Turning shoulder of a robot arm; it joins axes 1 and 2. Datum: axis 1 at x = y = 0, floor z = 0.
- Below, reducer 1: seat z 205, spigot 182 × 22, twelve M8 on 204.
- Its gear wheel, 159 mm across, turns at z 246 to 260. Above it sit a 65 × 7 bearing from z 264, then a 62 × 8 seal, round a 45 mm tube.
- Motor 1: face z 292, 99 mm from the axis at 114°; pilot 110, four M8 on 145.
- Axis 2 lies along y at x 130, z 420. Reducer 2: seat y −28, spigot 150 × 14, sixteen M8 on 168. Motor 2: face y 48, same flange as motor 1.
- Stop dog under z 205: M12 at x 136, 10 mm dowel at x 121.
- Axis 2's buffers, M8 studs, at y −64, z 298, on faces x 104 and x 130.
- Zeroing pins, 8 mm: axis 1's at x 61, y −118, into the base; axis 2's along y at x 1.1, z 424.5, into the upper arm.
- Cable clip: M6 along y at x 4, z 400. Grease plugs: M10 × 1, one for each gear room.
- Peak torques 1,225 and 1,500 N m. Both gear rooms hold grease.
- 300 a year.

Two reducers and two motors have to stay in line while the stops take blows. Ductile iron is stiff and doesn't crack under a blow as grey iron may. A sand casting with cores forms both grease rooms, and the seats are milled.

The lower room is bored to 168 mm, which clears the wheel by 4.5 mm. Motor 1 stands on a raised pad, with an O-ring groove in its face.

Axis 2 gets a 208 mm boss from y −38 to 48, with the reducer's seat in one end and the motor's in the other. A web and a wall tie it down to the deck.

The buffers sit on a post that stands out of the web. They are 122 mm below axis 2, so peak torque pushes with 1,500 / 0.122 = 12.3 kN, 26 mm from the root. On a section of about 45 × 31 mm that makes 44 MPa. An ear under the front carries the dog.

The part in build123d (millimetres):

```python
"""Turret."""

import math
from dataclasses import dataclass
from functools import cache
from build123d import *

SHOULDER_AT = (130, 420)  # J2: out from J1, above the floor
WORLD = Location()
DRAFT = 1.5  # sand castings
STOCK = 3  # on cast faces that are machined
LEAD_IN = 0.5  # chamfer at every seat
TIGHT, SLIP = -0.02, 0.03  # reamed holes that hold a pin, and that slide over it
ZERO_PIN = 8
PITCH = {3: 0.5, 4: 0.7, 5: 0.8, 6: 1, 8: 1.25, 10: 1.5, 12: 1.75}
TAP_DRILL = {3: 2.5, 4: 3.3, 5: 4.2, 6: 5, 8: 6.8, 10: 8.5, 12: 10.2}
CLEAR = {3: 3.4, 4: 4.5, 5: 5.5, 6: 6.6, 8: 9, 10: 11, 12: 13.5}
SINK = {3: 6, 4: 8, 5: 10, 6: 11, 8: 14, 10: 18, 12: 20}
DRILL_POINT = 140
ACROSS = {"X": ((1, 0, 0), (0, 1, 0), (0, 0, 1)), "Y": ((0, 1, 0), (1, 0, 0), (0, 0, 1)), "Z": ((0, 0, 1), (1, 0, 0), (0, 1, 0))}


def face(way, level, spot=(0, 0)):
    """A place on the face at that level, with z looking out of it; spot holds the two other coordinates."""
    normal, u, v = map(Vector, ACROSS[way[1]])
    return Location(Plane(normal * level + u * spot[0] + v * spot[1], x_dir=u, z_dir=normal * (1 if way[0] == "+" else -1)))


def polar(radius, angle, centre=(0, 0)):
    return centre[0] + radius * math.cos(math.radians(angle)), centre[1] + radius * math.sin(math.radians(angle))


def ring(pcd, count, start=0, centre=(0, 0)):
    return [polar(pcd / 2, start + 360 * k / count, centre) for k in range(count)]


def spun(profile):
    """A solid of revolution about z from (diameter, z) corners."""
    return Solid.revolve(Face(Wire.make_polygon([(d / 2, 0, z) for d, z in profile])), 360, Axis.Z)


@dataclass
class Feature:
    way: str  # the side that it is cut from
    level: float
    spots: list

    frame = WORLD

    def on(self, frame):
        self.frame = frame
        return self

    def places(self, lift=0):
        return [self.frame * face(self.way, self.level, spot) * Pos(0, 0, lift) for spot in self.spots]


@dataclass
class Holes(Feature):
    """Drilled, tapped or reamed holes, depth below level; sink is a counterbore (diameter, height) above it."""
    d: float
    depth: float
    kind: str = "drill"
    through: bool = True
    sink: tuple = None
    fine: float = None  # pitch, if it isn't the coarse one

    @property
    def pitch(self):
        return self.fine or PITCH[self.d]

    @property
    def drill(self):
        return {"drill": self.d, "tap": self.d - self.fine if self.fine else TAP_DRILL.get(self.d), "ream": round(self.d - 0.2, 1)}[self.kind]

    @property
    def drill_depth(self):
        return self.depth + (0 if self.through else 2.5 * self.pitch if self.kind == "tap" else 1)

    def cutter(self):
        top = [(0, self.sink[1]), self.sink, (self.sink[0], 0), (self.d, 0)] if self.sink else [(0, 0), (self.d, 0)]
        if self.through:
            return spun([*top, (self.d, -self.depth), (0, -self.depth)])
        tip = self.drill_depth + self.drill / 2 / math.tan(math.radians(DRILL_POINT / 2))
        step = [(self.d, -self.depth), (self.drill, -self.depth)] if self.drill != self.d else []
        return spun([*top, *step, (self.drill, -self.drill_depth), (0, -tip)])


def tapped(way, level, spots, size, depth, through=False, sink=None):
    return Holes(way, level, spots, size, depth, "tap", through, sink)


def grease_port(way, level, spot, depth, sink):
    return Holes(way, level, [spot], PLUG[0], depth, "tap", True, sink, PLUG_PITCH)


def reamed(way, level, spots, d, depth, through=False):
    return Holes(way, level, spots, d, depth, "ream", through)


@dataclass
class Seat(Feature):
    """A stepped bore, as (diameter, depth) from the mouth inward, with lead-ins; cored is the hole as cast."""
    steps: list
    cored: float = 0

    def bores(self):
        """Diameter, top and bottom of each step, and whether the shoulder above it has room for a lead-in."""
        return [(d, top, depth, above - d > 20 or depth - top > 8) for (above, top), (d, depth) in zip([(math.inf, 0), *self.steps], self.steps)]

    def cutter(self):
        profile = [(0, 0)]
        for d, top, depth, lead_in in self.bores():
            profile += [*([(d + 2 * LEAD_IN, -top), (d, -top - LEAD_IN)] if lead_in else [(d, -top)]), (d, -depth)]
        return spun([*profile, (0, -depth)])


@dataclass
class Flat(Feature):
    """A milled face, round (diameter,) or oblong (length, width, corner); all within height above it is taken away."""
    size: tuple
    height: float = STOCK + 1

    def cutter(self):
        if len(self.size) == 1:
            return Solid.make_cylinder(self.size[0] / 2, self.height)
        outline = Face.make_rect(*self.size[:2])
        return Solid.extrude(outline.fillet_2d(self.size[2], outline.vertices()) if self.size[2:] else outline, (0, 0, self.height))


@dataclass
class Groove(Feature):
    """A face groove for an O-ring."""
    d: float
    width: float = 3
    depth: float = 1.5
    cord: float = 2

    @property
    def o_ring(self):
        return self.d - self.cord, self.cord

    def ring_place(self):
        return self.places(self.cord / 2 - self.depth)[0]

    def cutter(self):
        return spun([(self.d - self.width, 0), (self.d + self.width, 0), (self.d + self.width, -self.depth), (self.d - self.width, -self.depth)])


def machine(*features):
    for feature in features:
        cutter = feature.cutter()
        with Locations(*feature.places()):
            add(cutter, mode=Mode.SUBTRACT)


def hull(*circles):
    """The outline round two circles, each (centre, radius)."""
    (a, ra), (b, rb) = circles
    heading = math.degrees(math.atan2(b[1] - a[1], b[0] - a[0]))
    side = math.degrees(math.acos((ra - rb) / math.dist(a, b)))
    with BuildSketch() as outline:
        with BuildLine():
            ThreePointArc(polar(ra, heading + side, a), polar(ra, heading + 180, a), polar(ra, heading - side, a))
            Line(polar(ra, heading - side, a), polar(rb, heading - side, b))
            ThreePointArc(polar(rb, heading - side, b), polar(rb, heading, b), polar(rb, heading + side, b))
            Line(polar(rb, heading + side, b), polar(ra, heading + side, a))
        make_face()
    return outline.sketch


def at_y(y):
    """The sketch plane (x, z) at that y; it looks toward -y."""
    return Plane.XZ.offset(-y)


@dataclass(frozen=True)
class Motor:
    """AC servo motor, its shaft shortened to order. Its flange face is z = 0 and its shaft points up."""
    rating: str
    frame: float
    flange: float
    pilot: tuple  # diameter, height
    pcd: float
    screw: int
    body: float  # across flats
    ends: tuple  # winding, brake and encoder cap, behind the flange face
    cap: float
    shaft: tuple  # diameter, length
    key: float
    end_thread: int
    rotor: tuple  # diameter, length
    sockets: tuple  # power and encoder, behind the flange face
    plug: tuple  # diameter, height
    grams: tuple  # stator, rotor, brake, encoder


MOTOR_130 = Motor("1.5 kW, 7.2 N m, 3000 rpm top, brake 13.7 N m", 130, 12, (110, 5), 145, 8, 116, (104, 144, 200), 80, (22, 42), 6, 6, (70, 68), (124, 178), (26, 24), (5200, 2300, 1500, 450))


@dataclass(frozen=True)
class Cycloid:
    """Two-stage cycloidal reducer. The case seats on z = 0 and the output face looks up."""
    rating: str
    ratio: float
    od: float
    flange: float
    body: float
    pilot: float  # length below the seat
    height: float  # output face above the seat
    output: tuple  # diameter, thickness
    case_bolts: tuple  # circle, count, thread, sunk by
    output_bolts: tuple  # (radius, angles within each of three groups) ...
    output_thread: tuple  # size, depth
    sun: float  # diameter of the first-stage pinion
    bore: float
    grams: float

    def case_spots(self, centre=(0, 0)):
        return ring(*self.case_bolts[:2], centre=centre)

    def output_spots(self, turn=0, centre=(0, 0)):
        return [polar(radius, turn + group + angle, centre) for radius, angles in self.output_bolts for group in (0, 120, 240) for angle in angles]


RV_J1 = Cycloid("hollow, size 50, 32.5 to 1, 490 N m, main bearings for 1760 N m", 32.5, 222, 33, 182, 22, 41, (168, 18), (204, 12, 8, 9), ((68, (-25, 0, 25)),), (10, 16), 62, 45.2, 14600)
RV_J2 = Cycloid("size 60, 121 to 1, 600 N m, main bearings for 2000 N m", 121, 183, 20, 150, 14, 62, (140, 17), (168, 16, 8, 0), ((61, (-27, -9, 9, 27)), (43, (-14, 14))), (8, 15), 18, 0, 8900)
MODULE = 1.5
PINION_TEETH = 28
WHEEL_TEETH = 104
J2_BUFFER = (35, 25, 8, 10)
DOG_PIN = (10, 30)
PLUG, PLUG_PITCH = (10, 8, 14, 3), 1  # DIN 908 M10 x 1: thread, length, collar, collar height
J1_BEARING = (50, 65, 7)
BEARING_SLIP = 0.02
J1_SEAL = (45, 62, 8)
BASE_TOP = 167
J1_TUBE = (45, 36, 72, 4)  # outside, bore, flange, flange thickness
J1_FACE = BASE_TOP - 3
J1_ZERO = (61, -118)
DOG = (113, 149, 34)
DOG_BOLT = Holes("+Z", DOG[2] - 12, [(136, 0)], CLEAR[12], DOG[2] - 12, sink=(SINK[12], 12))
DOG_DOWEL = reamed("-Z", 0, [(121, 0)], DOG_PIN[0] + SLIP, DOG_PIN[1] / 2 + 1)
TURRET_UNDER = J1_FACE + RV_J1.height
TURRET_D, TURRET_RIM, DECK_D, DECK_TOP, DECK_TAPER = 250, 228, 241, 278, 4
TURRET_LAND = (RV_J1.od + 2, 5)  # for the reducer: diameter, height
J1_MOTOR_ANGLE = 114
J1_MOTOR_AT = polar(MODULE * (PINION_TEETH + WHEEL_TEETH) / 2, J1_MOTOR_ANGLE)
J1_MOTOR_FACE, J1_PAD_D, J1_PAD = 292, 166, (124, 11, 132)  # pad: square, corner, round of the O-ring
PINION_FLOOR = 233
GEAR_ROOM = (168, 264)
WALL_Y, WALL = (-38, -26), [(-86, 270), (-22, 432), (70, 500), (130, 420), (90, 270)]
WALL_EYES, CLIP_AT = [(-78, 292), (-66, 322), (-54, 352)], (4, 400)
BOSS_D, BOSS_BACK = 208, 48
WEB = [(48, 258), (98, 258), (196, 340), (130, 420), (48, 380)]
WEB_POCKET, J2_CHAMBER = ([(56, 284), (112, 284), (134, 303), (100, 311), (56, 340)], -20), 172  # outline and floor
J2_SEAT_Y = -28
POST = (101, 133, 274, 320, -84)  # J2 stop: x, x, z, z, front
POST_BUFFER, POST_SEATS = (-64, 298), (104, 130)
DOG_EAR, ZERO_LUG = (105, 36, 236), (33, 70)  # start, width and top; from and to in x
TUBE_BOSS_TOP = J1_MOTOR_FACE - 1
J2_ZERO = (129, 178)  # radius and angle of the pin holes, with the arm upright
TURRET_SOLE = Flat("-Z", TURRET_UNDER, [(-8, 0)], (330, 270), 8)
TURRET_J1_SEAT = Seat("-Z", TURRET_UNDER, [(0, 0)], [(RV_J1.body, RV_J1.pilot + 1), (GEAR_ROOM[0], GEAR_ROOM[1] - TURRET_UNDER)], GEAR_ROOM[0] - 2 * STOCK)
TURRET_TUBE_SEAT = Seat("-Z", GEAR_ROOM[1], [(0, 0)], [(J1_BEARING[1] + BEARING_SLIP, J1_BEARING[2]), (J1_SEAL[1], J1_BEARING[2] + J1_SEAL[2] + 1), (J1_TUBE[0] + 2, J1_MOTOR_FACE - GEAR_ROOM[1] + STOCK)], 40)
TURRET_J1_HOLES = tapped("-Z", TURRET_UNDER, RV_J1.case_spots(), 8, 18)
TURRET_DOG_HOLE = tapped("-Z", TURRET_UNDER, DOG_BOLT.spots, 12, 21)
TURRET_DOG_DOWEL = reamed("-Z", TURRET_UNDER, DOG_DOWEL.spots, DOG_PIN[0] + TIGHT, DOG_PIN[1] / 2)
TURRET_J1_ZERO = reamed("-Z", TURRET_UNDER, [J1_ZERO], ZERO_PIN, TURRET_RIM - TURRET_UNDER, True)
TURRET_J2_ZERO = reamed("-Y", WALL_Y[0], [polar(*J2_ZERO, SHOULDER_AT)], ZERO_PIN, WALL_Y[1] - WALL_Y[0], True)
TURRET_PAD = Flat("+Z", J1_MOTOR_FACE, [J1_MOTOR_AT], (J1_PAD_D + 2,))
TURRET_MOTOR_SEAT = Seat("+Z", J1_MOTOR_FACE, [J1_MOTOR_AT], [(MOTOR_130.pilot[0], 7)], 104)
TURRET_MOTOR_HOLES = tapped("+Z", J1_MOTOR_FACE, ring(MOTOR_130.pcd, 4, J1_MOTOR_ANGLE + 45, J1_MOTOR_AT), 8, 16)
TURRET_MOTOR_GROOVE = Groove("+Z", J1_MOTOR_FACE, [J1_MOTOR_AT], 118)
TURRET_J1_PLUG = grease_port("+Z", DECK_TOP - 3, (-62, -2), DECK_TOP - 3 - GEAR_ROOM[1], (18, 5))
TURRET_J2_SEAT = Seat("-Y", WALL_Y[0], [SHOULDER_AT], [(RV_J2.od + 3, J2_SEAT_Y - WALL_Y[0]), (RV_J2.body, J2_SEAT_Y - WALL_Y[0] + RV_J2.pilot + 1)], 140)
TURRET_J2_HOLES = tapped("-Y", J2_SEAT_Y, RV_J2.case_spots(SHOULDER_AT), 8, 18)
TURRET_WALL_HOLES = tapped("-Y", WALL_Y[0], [*WALL_EYES, CLIP_AT], 6, WALL_Y[1] - WALL_Y[0], True)
TURRET_LUG_HOLE = tapped("-Y", -127, [(45, 216)], 8, 10)
TURRET_MARK_HOLES = Holes("-Y", -10, [(-150, 214), (-132, 214)], 8, 20)
TURRET_BACK = Flat("+Y", BOSS_BACK, [SHOULDER_AT], (BOSS_D + 2,))
TURRET_J2_MOTOR_SEAT = Seat("+Y", BOSS_BACK, [SHOULDER_AT], [(MOTOR_130.pilot[0], 24)], 104)
TURRET_J2_MOTOR_HOLES = tapped("+Y", BOSS_BACK, ring(MOTOR_130.pcd, 4, 45, SHOULDER_AT), 8, 16)
TURRET_J2_GROOVE = Groove("+Y", BOSS_BACK, [SHOULDER_AT], 118)
TURRET_J2_PLUG = grease_port("+X", SHOULDER_AT[0] + 88, (12, SHOULDER_AT[1] + 40), 40, (22, 14))
TURRET_FRONT_BUFFER = tapped("+X", POST_SEATS[1], [POST_BUFFER], J2_BUFFER[2], POST_SEATS[1] - POST_SEATS[0], True, (J2_BUFFER[0] + 1, 3))
TURRET_BACK_BUFFER = tapped("-X", POST_SEATS[0], [POST_BUFFER], *J2_BUFFER[2:], True, TURRET_FRONT_BUFFER.sink)
TURRET_POST_HOLE = Holes("-Y", POST[4], [(sum(POST_SEATS) / 2, 288)], 10, 7, through=False)


def roofed(low, high, reach=200):
    """A slab between two levels whose faces lean in from y = 0: the draft of level faces in a mould that parts there."""
    fall = reach * math.tan(math.radians(1))
    corners = [(0, low), (reach, low + fall), (reach, high - fall), (0, high), (-reach, high - fall), (-reach, low + fall)]
    return Solid.extrude(Face(Wire.make_polygon([(-reach, y, z) for y, z in corners])), (2 * reach, 0, 0))


@cache
def turret_outside():
    deck_plan = hull(((0, 0), DECK_D / 2), (J1_MOTOR_AT, J1_PAD_D / 2 + 4.5))
    with BuildPart() as deck:
        extrude(Pos(0, 0, TURRET_RIM - 6) * deck_plan, amount=DECK_TOP - TURRET_RIM + 8, taper=DECK_TAPER)
        add(roofed(TURRET_RIM - 5, DECK_TOP), mode=Mode.INTERSECT)
    with BuildPart() as turret:
        land, step = TURRET_LAND[0], TURRET_UNDER + TURRET_LAND[1]
        add(spun([(0, TURRET_UNDER - 8), (land, TURRET_UNDER - 8), (land, step), (TURRET_D, step + 2), (TURRET_D, TURRET_RIM - 2), (DECK_D - 6, TURRET_RIM + 1), (0, TURRET_RIM + 1)]))
        with BuildSketch(at_y(0)):  # ear for the stop dog
            with Locations((DOG_EAR[0], DOG_EAR[2])):
                Rectangle(DOG[1] - DOG_EAR[0], 40, align=(Align.MIN, Align.MAX))
        extrude(amount=DOG_EAR[1] / 2, both=True, taper=DRAFT)
        with BuildSketch(at_y(0)):  # fin at the rear, with two 8 mm holes
            with Locations((-138, TURRET_RIM - 5)):
                Rectangle(42, 26, align=(Align.CENTER, Align.MAX))
        extrude(amount=-TURRET_MARK_HOLES.level, both=True, taper=DRAFT)
        with BuildSketch(at_y(-85)):  # lug for the zeroing pin
            with Locations((ZERO_LUG[0], TURRET_RIM - 1)):
                Rectangle(ZERO_LUG[1] - ZERO_LUG[0], 30, align=(Align.MIN, Align.MAX))
        extrude(amount=-TURRET_LUG_HOLE.level - 85, taper=DRAFT)
        add(roofed(TURRET_UNDER - STOCK - 2, DECK_TOP), mode=Mode.INTERSECT)
        add(deck.part)
        with BuildSketch(Plane.XY.offset(DECK_TOP - 6)):  # motor pad
            with Locations(J1_MOTOR_AT):
                RectangleRounded(J1_PAD[0], J1_PAD[0], J1_PAD[1], rotation=J1_MOTOR_ANGLE)
                Circle(J1_PAD[2] / 2)
        extrude(amount=J1_MOTOR_FACE + STOCK - DECK_TOP + 6)
        with Locations((0, 0, DECK_TOP - 6)):
            Cylinder(J1_SEAL[1] / 2 + 6, TUBE_BOSS_TOP - DECK_TOP + 6, align=(Align.CENTER, Align.CENTER, Align.MIN))
        with BuildSketch(at_y(WALL_Y[1])) as wall:
            Polygon(*WALL[::-1], align=None)
            fillet([v for v in wall.vertices() if math.dist((v.X, v.Y), WALL[1]) < 1], 60)
            with Locations(*WALL_EYES):
                Circle(9)
        extrude(amount=WALL_Y[1] - WALL_Y[0], taper=DRAFT)
        with BuildSketch(at_y(0), mode=Mode.PRIVATE) as web:
            Polygon(*WEB, align=None)
        extrude(web.sketch, amount=-WALL_Y[0], taper=DRAFT)
        extrude(web.sketch, amount=-BOSS_BACK + 2, taper=DRAFT)
        with BuildSketch(at_y(0), mode=Mode.PRIVATE) as boss:
            with Locations(SHOULDER_AT):
                Circle(BOSS_D / 2)
        extrude(boss.sketch, amount=-WALL_Y[0], taper=DRAFT)
        extrude(boss.sketch, amount=-BOSS_BACK - STOCK, taper=DRAFT)
        with BuildSketch(at_y(WEB_POCKET[1])) as pocket:
            Polygon(*WEB_POCKET[0], align=None)
            fillet(pocket.vertices().group_by(Axis.Y)[0], 5)
        extrude(amount=WEB_POCKET[1] - BOSS_BACK, taper=-DRAFT, mode=Mode.SUBTRACT)
        with BuildSketch(at_y(0)):  # post for the J2 buffers
            with Locations((POST[0], POST[2])):
                RectangleRounded(POST[1] - POST[0], POST[3] - POST[2], 4, align=Align.MIN)
        extrude(amount=-POST[4], taper=1)
    return turret.part


@cache
def turret_rooms():
    gears, tube, shaft, chamber = TURRET_J1_SEAT.cored, TURRET_TUBE_SEAT.cored, TURRET_J2_MOTOR_SEAT.cored, TURRET_J2_SEAT.cored
    low, roof, top = TURRET_UNDER - 8, GEAR_ROOM[1] - STOCK, J1_MOTOR_FACE + 6
    swing = spun([(0, low), (gears, low), (gears, roof - 4), (gears - 8, roof), (tube, roof), (tube, top), (0, top)])
    shoulder = spun([(0, WALL_Y[0] - 2), (chamber, WALL_Y[0] - 2), (chamber, -10), (J2_CHAMBER, -1), (J2_CHAMBER, 17), (J2_CHAMBER - 14, 24), (shaft, 24), (shaft, BOSS_BACK + STOCK + 2), (0, BOSS_BACK + STOCK + 2)])
    pinion = spun([(0, PINION_FLOOR), (TURRET_MOTOR_SEAT.cored - 40, PINION_FLOOR), (TURRET_MOTOR_SEAT.cored, PINION_FLOOR + 5), (TURRET_MOTOR_SEAT.cored, top), (0, top)])
    return swing, pinion.moved(Pos(*J1_MOTOR_AT)), shoulder.moved(face("+Y", 0, SHOULDER_AT))


with BuildPart() as turret:
    add(turret_outside())
    add(turret_rooms(), mode=Mode.SUBTRACT)
    machine(TURRET_SOLE, TURRET_J1_SEAT, TURRET_TUBE_SEAT, TURRET_J1_HOLES, TURRET_DOG_HOLE, TURRET_DOG_DOWEL, TURRET_J1_ZERO)
    machine(TURRET_PAD, TURRET_MOTOR_SEAT, TURRET_MOTOR_HOLES, TURRET_MOTOR_GROOVE, TURRET_J1_PLUG)
    machine(TURRET_J2_SEAT, TURRET_J2_HOLES, TURRET_WALL_HOLES, TURRET_LUG_HOLE, TURRET_MARK_HOLES, TURRET_J2_ZERO, TURRET_POST_HOLE)
    machine(TURRET_BACK, TURRET_J2_MOTOR_SEAT, TURRET_J2_MOTOR_HOLES, TURRET_J2_GROOVE)
    machine(TURRET_J2_PLUG, TURRET_FRONT_BUFFER, TURRET_BACK_BUFFER)

result = turret.part
```
